- Links a robot's elbow joint to its forearm roll joint and holds both drives.
- Datum: elbow axis is y; roll axis runs along x at z 192; forward is −x.
- Elbow reducer: face y 93, Ø160 spigot 24 long, twelve M8 on Ø175.
- Elbow motor: face y −5, Ø95 spigot, four M8 on Ø165.
- Roll gear: Ø142 case against x −167, twelve M5 on Ø132. Its Ø168 hub turns behind x −212.
- Roll shaft bearing: Ø52 × 7 at x 90. Beside it, at y −71.9, a 60 mm square motor enters from the rear; its plate takes four M5 on 44 × 78.
- Rear cap: M5 at y 47, z 192 ± 47 and y −31, z 192 ± 59.
- Cable lid: face y 132, centre x −153, z 208.5, M5 on 90 × 71.
- Stop pins: Ø25, 40 deep from y 104, at (x −119, z 63) and (−63, 119), 480 N m each.
- Elbow torque 1,029 N m peak. Coolant. 600 yearly.

Two drives at right angles, a cable box and a sealed grease room make a shape that only cores can hollow out. I sand cast it in ductile iron, which is more than twice as stiff as aluminium at the same wall and, unlike grey iron, gives before it cracks.

The roll drive sits in a barrel of 90 mm radius with 7 mm walls. The motor's far corner lies √(101.9² + 30²) = 106 mm from the roll axis, so the barrel bulges to 125 mm radius on that side only. The motor enters through a 68 × 64 window in the rear wall, which is 14 mm thick to seat the bearing and take threads.

The elbow drive sits in a 178 mm block below. Its twelve M8 screws share the peak torque as 1,029 / 0.0875 / 12 = 980 N each.

Round each stop socket stands a 48 mm boss, which leaves 11.5 mm of iron about the pin at its mouth.

The part in build123d (millimetres):

```python
"""Elbow housing."""

import math
from collections import namedtuple
from functools import cache
from build123d import *

X, Y, Z = Vector(1, 0, 0), Vector(0, 1, 0), Vector(0, 0, 1)
CUT, COMMON = Mode.SUBTRACT, Mode.INTERSECT
ELBOW_RISE = 192
BARREL = Z * ELBOW_RISE
STOCK = 3
LEAD_IN = 0.5
PRESS = 0.02
PITCH = {3: 0.5, 4: 0.7, 5: 0.8, 6: 1, 8: 1.25, 10: 1.5, 12: 1.75, 14: 2, 25: 1.5}  # M25: a gland's thread
PORT_D = 10
PORT_PITCH = 1
PORT_THREAD = 10
DOWEL_L = {4: 10, 5: 12, 8: 20}  # ISO 2338. Each link is centred on its gear by a pilot, and clocked by a dowel that is pressed half its length into the link
ZERO_PIN, NOTCH = 6, 3  # an axis is at zero when a gauge pin passes its two holes, or a key drops into its two notches
Holes = namedtuple("Holes", "spots way d depth thread through sink fine", defaults=(0, False, None, 0))
Ports = namedtuple("Ports", "drilled mouth")
Seat = namedtuple("Seat", "at way steps")
Notch = namedtuple("Notch", "at way out")


def facing(way, at=(0, 0, 0)):
    """The plane through at that looks along way."""
    return Plane(at, x_dir=Y if abs(way.X) > 0.5 and abs(way.Y) < 0.5 else X, z_dir=way)


def polar(r, degrees):
    return r * math.cos(math.radians(degrees)), r * math.sin(math.radians(degrees))


def spaced(count, first=0):
    return [first + 360 * k / count for k in range(count)]


def ring(at, way, circle, angles):
    return [facing(way, at).from_local_coords(polar(circle / 2, a)) for a in angles]


def corners(at, way, across, along):
    return [facing(way, at).from_local_coords((u * across / 2, v * along / 2)) for u, v in ((1, 1), (-1, 1), (-1, -1), (1, -1))]


def tapped(spots, way, m, depth, through=False):
    return Holes([Vector(p) for p in spots], way, m, depth, m, through)


def pressed(spots, way, d, through=0):
    return slip(spots, way, d, through)._replace(d=d - PRESS)


def slip(spots, way, d, through=0):
    return Holes([Vector(p) for p in spots], way, d, through or DOWEL_L[d] / 2 + 2, 0, through > 0)


def notch_at(at, way, r, angle):
    out = ring(Z * 0, way, 2, [angle])[0]
    return Notch(at + out * r, way, out)


def ports(spots, way, long, d=PORT_D - PORT_PITCH):
    return Ports(Holes([Vector(p) for p in spots], way, d, long, 0, True), tapped(spots, way, PORT_D, PORT_THREAD)._replace(fine=PORT_PITCH))


def pitch_of(holes):
    return holes.fine or PITCH.get(holes.thread, 0)


def tap_drill(m, fine=0):
    return round(m - (fine or PITCH[m]) + 0.01, 1)


def drilled_depth(holes):
    return holes.depth + 3 * pitch_of(holes) if holes.thread and not holes.through else holes.depth


Cycloidal = namedtuple("Cycloidal", "flange flange_t spigot spigot_l ring_l carrier case_circle case_m bolt_circle bolt_m bolt_angles dowel cranks crank_r")
RV40 = Cycloidal(190, 14, 160, 24, 15, 120, 175, 8, 92, 12, [a + b for a in spaced(2, 90) for b in (-27, 0, 27)], (98, [45]), 2, 30)
CARRIER_PROUD = 5
CASE_ANGLES = spaced(12, 15)
BIG_SPIGOT = 95
BIG_CIRCLE = 165
J4_CASE = 142
J4_CASE_CIRCLE = 132
J4_CASE_TO = 34
THIN_BEARING = (40, 52, 7)  # 6808: bore, outside, width
STOP_D = 25
STOP_IN = 40
STOP_BOSS = 48
STOP_BOSS_L = 66


def case_face(unit):
    """From the carrier's face to the face that the case is screwed to."""
    return CARRIER_PROUD + unit.ring_l + unit.flange_t


def motor_seat(at, way, wall):
    """Spigot of a large motor, lip seal 35 x 52 x 7, and the way through for the pinion"""
    return Seat(Vector(at), way, [(BIG_SPIGOT, 5), (52, 13), (44, wall)])


def stop_sockets(spots, way, d=STOP_D):
    return Holes([Vector(p) for p in spots], way, 8, STOP_IN + 16, 8, False, (d, STOP_IN))


def motor_taps(at, way):
    return tapped(ring(at, way, BIG_CIRCLE, spaced(4, 45)), way, 8, 13)


J2_REACH = 132
MOTOR_WALL = 18
J3_MOTOR_Y = -5
J3_CARRIER_Y = J3_MOTOR_Y + J2_REACH
J3_CASE_Y = J3_CARRIER_Y - case_face(RV40)
J3_ZERO_R = 116
BARREL_R, BARREL_FRONT, BARREL_BACK, BARREL_WALL, BACK_WALL = 90, -212, 90, 7, 14
BULGE_R, BULGE_HIGH, BULGE_FROM, BULGE_FULL = 125, 108, -50, -32
BLOCK_HALF, BLOCK_RING_R, BLOCK_RING_Y, GUSSET, GUSSET_Y = 89, 108, 28, ((-99, 8), (-176, 89)), 30
BLOCK_BEVEL, GUSSET_RECESS_AT, GUSSET_RECESS = 8, (-124, 80), (26, 10)
TOP_PADS_X, TOP_PAD, TOP_RIB, TOP_PAD_Z = (-168, -46), (16, 72), 8, ELBOW_RISE + 94
JUNCTION_X, JUNCTION_Z, JUNCTION_Y, JUNCTION_TOP = (-206, -100), (165, 252), 132, 268
ROLL_HUB_D = 168
ROLL_HUB_T = 15
ROLL_PILOT = 3
ROLL_GAP = 1
J4_FACE = BARREL_FRONT - ROLL_GAP + ROLL_HUB_T - ROLL_PILOT  # the output of the J4 gear
VENT_D, VENT_R = 28, 54
J4_CENTRES = 71.9
MOTOR_SLOTS = (44, 78)
MOTOR_WINDOW = (68, 64)
RETAINER_HOLES = 46
BEARING_LIP = 47
J4_MOTOR_AT = BARREL + Vector(BARREL_BACK, -J4_CENTRES, 0)
GUIDE_LEGS = [(38, 26), (38, -26)]
J3_STOP_R, J3_STOP_ANGLES, J3_STOP_Y = 135, (-62, -28), 104  # from upright toward the rear; they meet the arm's flanks
ELBOW_CASE_SEAT = Seat(Y * J3_CASE_Y, Y, [(RV40.spigot, RV40.spigot_l + 2)])
ELBOW_CASE_TAPS = tapped(ring(Y * J3_CASE_Y, Y, RV40.case_circle, CASE_ANGLES), Y, 8, 18)
ELBOW_MOTOR_SEAT, ELBOW_MOTOR_TAPS = motor_seat(Y * J3_MOTOR_Y, -Y, MOTOR_WALL), motor_taps(Y * J3_MOTOR_Y, -Y)
ELBOW_CASE_DOWEL = pressed(ring(Y * J3_CASE_Y, Y, RV40.case_circle, [0]), Y, 8)
ELBOW_STOPS = stop_sockets(ring(Y * J3_STOP_Y, Y, 2 * J3_STOP_R, [a - 90 for a in J3_STOP_ANGLES]), Y)
ELBOW_ZERO = slip([(0, J3_CASE_Y - 1, -J3_ZERO_R)], Y, ZERO_PIN, 24)
ELBOW_NOTCH = notch_at(BARREL + X * BARREL_FRONT, -X, ROLL_HUB_D / 2 - 1, 90)
ELBOW_FIXTURE_HOLES = Holes([Vector(74, J3_MOTOR_Y + 1, z) for z in (-74, 74)], -Y, 9, J3_CASE_Y - J3_MOTOR_Y, 0, True)  # transport fixture
ELBOW_J4_SEAT = Seat(BARREL + X * BARREL_FRONT, -X, [(ROLL_HUB_D + 2 * ROLL_GAP, ROLL_HUB_T), (J4_CASE, J4_FACE + J4_CASE_TO - BARREL_FRONT)])
ELBOW_J4_TAPS = tapped(ring(BARREL + X * (J4_FACE + J4_CASE_TO), -X, J4_CASE_CIRCLE, CASE_ANGLES), -X, 5, 12)
ELBOW_J4_DOWEL = pressed(ring(BARREL + X * (J4_FACE + J4_CASE_TO), -X, J4_CASE_CIRCLE, [0]), -X, 4)
ELBOW_BEARING_SEAT = Seat(BARREL + X * BARREL_BACK, X, [THIN_BEARING[1:], (BEARING_LIP, BACK_WALL)])
ELBOW_RETAINER_TAPS = tapped(corners(BARREL + X * BARREL_BACK, X, RETAINER_HOLES, RETAINER_HOLES), X, 4, 9)
ELBOW_PLATE_TAPS = tapped(corners(J4_MOTOR_AT, X, *MOTOR_SLOTS), X, 5, 9)
ELBOW_GUIDE_TAPS = tapped([BARREL + Vector(BARREL_BACK, y, z) for y, z in GUIDE_LEGS], X, 4, 9)
CAP_SCREWS_AT = [(47, 47), (47, -47), (-31, 59), (-31, -59)]
ELBOW_CAP_TAPS = tapped([BARREL + Vector(BARREL_BACK, y, z) for y, z in CAP_SCREWS_AT], X, 5, BACK_WALL, True)
ELBOW_GLAND_TAP = tapped([(BLOCK_HALF, 57, 97)], X, 25, 9, True)
ELBOW_PORTS = [ports([way * BLOCK_HALF + Y * 21], way, 23) for way in (X, -Z)]  # grease inlet and outlet
JUNCTION_AT = Vector(sum(JUNCTION_X) / 2, JUNCTION_Y, sum(JUNCTION_Z) / 2)
JUNCTION_OPENING = (92, 73)
ELBOW_LID_TAPS = tapped(corners(JUNCTION_AT, Y, 90, 71), Y, 5, 10)
JUNCTION_FLOOR, EARTH_SPOT_D = 95, STOP_D  # the earth lug lies on a bare spot face in the floor of the junction box
ELBOW_EARTH_TAP = tapped([(JUNCTION_AT.X - 12, JUNCTION_FLOOR, JUNCTION_AT.Z - 12)], Y, 5, 10)
ELBOW_PAD_TAPS = tapped([(x, s * TOP_PAD[1] / 2, TOP_PAD_Z) for x in TOP_PADS_X for s in (-1, 1)], Z, 8, 10)


def outline(on, points):
    """A polygon on a plane; a third number rounds that corner."""
    with BuildSketch(on) as sketch:
        Polygon(*[p[:2] for p in points], align=None)
        for p in points:
            if len(p) > 2:
                fillet(sketch.vertices().sort_by_distance((p[0], p[1], 0))[0], p[2])
    return sketch.sketch


def oblong(on, wide, high, radius=0, bevel=0):
    with BuildSketch(on) as sketch:
        RectangleRounded(wide, high, radius) if radius else Rectangle(wide, high)
        if bevel:
            chamfer(sketch.vertices(), bevel)
    return sketch.sketch


def stadium(on, centres, d, angle=0):
    with BuildSketch(on) as sketch:
        SlotCenterToCenter(centres, d, rotation=angle)
    return sketch.sketch


def spin(profile, on=Plane.XY, mode=Mode.ADD):
    """Revolves a profile of (radius, height) about the plane's normal."""
    return revolve(outline(Plane(on.origin, x_dir=on.x_dir, z_dir=-on.y_dir), profile), Axis(on.origin, on.z_dir), mode=mode)


def post(at, way, d, length, mode=Mode.ADD, taper=0):
    spin([(0, 0), (d / 2, 0), (d / 2 - length * math.tan(math.radians(taper)), length), (0, length)], facing(way, at), mode)


def block(xs, ys, zs, mode=Mode.ADD, radius=0):
    extrude(oblong(facing(Z, (sum(xs) / 2, sum(ys) / 2, zs[0])), xs[1] - xs[0], ys[1] - ys[0], radius), zs[1] - zs[0], mode=mode)


def side_profile(points, ys, mode=Mode.ADD):
    """An outline in x and z, from one y to the other."""
    extrude(outline(facing(-Y, Y * ys[0]), points), ys[1] - ys[0], dir=Y, mode=mode)


def drill(*groups):
    for holes in groups:
        r, deep = holes.d / 2, drilled_depth(holes)
        core = tap_drill(holes.thread, holes.fine) / 2 if holes.thread else r
        mouth = [(holes.sink[0] / 2, 0), (holes.sink[0] / 2, -holes.sink[1]), (r, -holes.sink[1])] if holes.sink else [(r, 0)]
        below = [(core, -holes.depth), (core, -deep)] if deep > holes.depth else []
        point = 0 if holes.through else core * math.tan(math.radians(31))
        tool = spin([(0, 0), *mouth, (r, -holes.depth), *below, (0, -deep - point)], mode=Mode.PRIVATE)
        with Locations(*[facing(holes.way, p) for p in holes.spots]):
            add(tool, mode=CUT)


def bore(*seats):
    """Stepped bores, each step with its lead-in."""
    for seat in seats:
        profile, top = [(0, STOCK)], 0
        for d, deep in seat.steps:
            profile += [(d / 2 + LEAD_IN, STOCK)] * (top == 0) + [(d / 2 + LEAD_IN, -top), (d / 2, -top - LEAD_IN), (d / 2, -deep)]
            top = deep
        spin([*profile, (0, -top)], facing(seat.way, seat.at), CUT)


def skim(at, way, d):
    """Takes the stock off a round pad."""
    post(at, way, d, STOCK + 1, CUT)


def cut_notch(notch):
    extrude(stadium(Plane(notch.at + notch.out * 5, x_dir=notch.out, z_dir=-notch.way), 10, NOTCH), NOTCH, mode=CUT)


def bulged_barrel(inset, start, end):
    with BuildPart() as part:
        spin([(0, BULGE_FROM + inset), (BARREL_R - inset - 2, BULGE_FROM + inset), (BULGE_R - inset, BULGE_FULL + inset), (BULGE_R - inset, end), (0, end)], facing(X, BARREL))
        block((start, end), (-BULGE_R - 1, 0), (ELBOW_RISE - BULGE_HIGH / 2 + inset, ELBOW_RISE + BULGE_HIGH / 2 - inset), COMMON)
        post(BARREL + X * start, X, 2 * (BARREL_R - inset), end - start)
    return part.part


@cache
def elbow_body():
    near, far, half = J3_MOTOR_Y + 1, J3_CASE_Y - 1, BLOCK_HALF
    with BuildPart() as part:
        add(bulged_barrel(0, BARREL_FRONT - STOCK, BARREL_BACK + STOCK))
        low = half - BLOCK_BEVEL
        side_profile([(-half, -low), (-low, -half), (low, -half), (half, -low), (half, ELBOW_RISE - 30), (-half, ELBOW_RISE - 30)], (near, far - 4))
        side_profile([(-half + 4, -4), *GUSSET, (GUSSET[1][0], 130), (-half + 4, 130)], (near, GUSSET_Y))
        post(Y * BLOCK_RING_Y, Y, 2 * BLOCK_RING_R, far - BLOCK_RING_Y)
        post(Y * far, Y, RV40.flange + 2, STOCK + 1)
        post(Y * near, -Y, 2 * half - 2, STOCK + 1)
        post((GUSSET_RECESS_AT[0], near, GUSSET_RECESS_AT[1]), Y, *GUSSET_RECESS, CUT, taper=5)
        front, rear = ELBOW_STOPS.spots
        post(front + Y * STOCK, -Y, STOP_BOSS, front.Y + STOCK - GUSSET_Y + 2)
        side_profile([(front.X, front.Z - 20), (-half + 4, 16), (-half + 4, 110), (front.X, front.Z + 20)], (GUSSET_Y - 2, far - 4))
        post(rear + Y * STOCK, -Y, STOP_BOSS, rear.Y + STOCK - far + 8)
        post(ELBOW_ZERO.spots[0], -Y, 24, ELBOW_ZERO.depth)
        block(JUNCTION_X, (30, JUNCTION_Y + STOCK), JUNCTION_Z)
        block((JUNCTION_X[0] + 16, JUNCTION_X[1] - 2), (20, JUNCTION_Y - 1), (JUNCTION_Z[1] - 1, JUNCTION_TOP))
        block((JUNCTION_X[1] - 4, JUNCTION_X[1] + 25), (20, 98), (ELBOW_RISE + 20, JUNCTION_TOP - 3), radius=3)
        for x in TOP_PADS_X:
            extrude(oblong(facing(-Z, (x, 0, TOP_PAD_Z)), TOP_RIB, TOP_PAD[1]), 24)
            for s in (-1, 1):
                post((x, s * TOP_PAD[1] / 2, TOP_PAD_Z), -Z, TOP_PAD[0], 24)
    return part.part


@cache
def barrel_room():
    """The barrel's inside with its openings, the junction box, and the way of the J3 leads"""
    ledge, inner_wall = J4_FACE + J4_CASE_TO, BARREL_BACK - BACK_WALL
    with BuildPart() as part:
        add(bulged_barrel(BARREL_WALL, ledge + 18, inner_wall))
        post(ELBOW_STOPS.spots[1], -Y, 22, STOP_BOSS_L + 2, CUT)  # boss round a stop's screw
        spin([(0, BARREL_FRONT - STOCK), (J4_CASE / 2 - STOCK, BARREL_FRONT - STOCK), (J4_CASE / 2 - STOCK, ledge - STOCK), (61, ledge - STOCK), (61, ledge + 19), (0, ledge + 19)], facing(X, BARREL))
        post(BARREL + X * (inner_wall - 1), X, BEARING_LIP - 2 * STOCK, BACK_WALL + STOCK + 1)
        extrude(oblong(facing(X, J4_MOTOR_AT + X * STOCK), *MOTOR_WINDOW, 5), -BACK_WALL - STOCK - 1)
        for p in ring(BARREL + X * (BARREL_BACK + STOCK), X, 2 * VENT_R, (-90, 0, 90)):
            spin([(0, 0), (VENT_D / 2 + 7, 0), (VENT_D / 2 + 7, 9), (VENT_D / 2, 9), (VENT_D / 2, BACK_WALL + STOCK + 1), (0, BACK_WALL + STOCK + 1)], facing(-X, p))
        extrude(oblong(facing(-Y, JUNCTION_AT + Y * STOCK), *JUNCTION_OPENING, bevel=12), JUNCTION_Y - JUNCTION_FLOOR)
        block((ledge + 20, JUNCTION_X[1] - 7), (50, 104), (JUNCTION_Z[0] + 8, JUNCTION_Z[1] - 14), radius=5)
        block((36, BLOCK_HALF - 9), (30, 83), (84, 111), radius=5)
        block((36, inner_wall - 2), (30, 79), (100, 156), radius=5)
    return part.part


@cache
def gear_room():
    """The grease room of J3"""
    with BuildPart() as part:
        spin([(0, J3_MOTOR_Y - STOCK), (19, J3_MOTOR_Y - STOCK), (19, J3_MOTOR_Y + MOTOR_WALL), (68, J3_MOTOR_Y + MOTOR_WALL, 8), (RV40.spigot / 2 - STOCK, 44),
              (RV40.spigot / 2 - STOCK, J3_CASE_Y + STOCK), (0, J3_CASE_Y + STOCK)], facing(Y))
    return part.part


with BuildPart() as part:
    add(elbow_body())
    add([barrel_room(), gear_room()], mode=CUT)
    split(bisect_by=facing(X, X * BARREL_FRONT))
    post(BARREL + X * BARREL_BACK, X, 2 * BULGE_R + 2, STOCK + 1, CUT)
    split(bisect_by=facing(-Y, Y * JUNCTION_Y))
    skim(Y * J3_MOTOR_Y, -Y, 2 * BLOCK_HALF)
    skim(Y * J3_CASE_Y, Y, RV40.flange + 4)
    skim(ELBOW_EARTH_TAP.spots[0], Y, EARTH_SPOT_D)
    for p in ELBOW_STOPS.spots:
        skim(p, Y, STOP_BOSS + 2)
    bore(ELBOW_CASE_SEAT, ELBOW_MOTOR_SEAT, ELBOW_J4_SEAT, ELBOW_BEARING_SEAT)
    drill(ELBOW_CASE_TAPS, ELBOW_MOTOR_TAPS, ELBOW_STOPS, ELBOW_FIXTURE_HOLES, ELBOW_J4_TAPS, ELBOW_RETAINER_TAPS, ELBOW_PLATE_TAPS,
          ELBOW_CAP_TAPS, ELBOW_GUIDE_TAPS, ELBOW_GLAND_TAP, ELBOW_LID_TAPS, ELBOW_PAD_TAPS, *ELBOW_PORTS[0], *ELBOW_PORTS[1],
          ELBOW_CASE_DOWEL, ELBOW_J4_DOWEL, ELBOW_ZERO, ELBOW_EARTH_TAP)
    cut_notch(ELBOW_NOTCH)

result = part.part
```
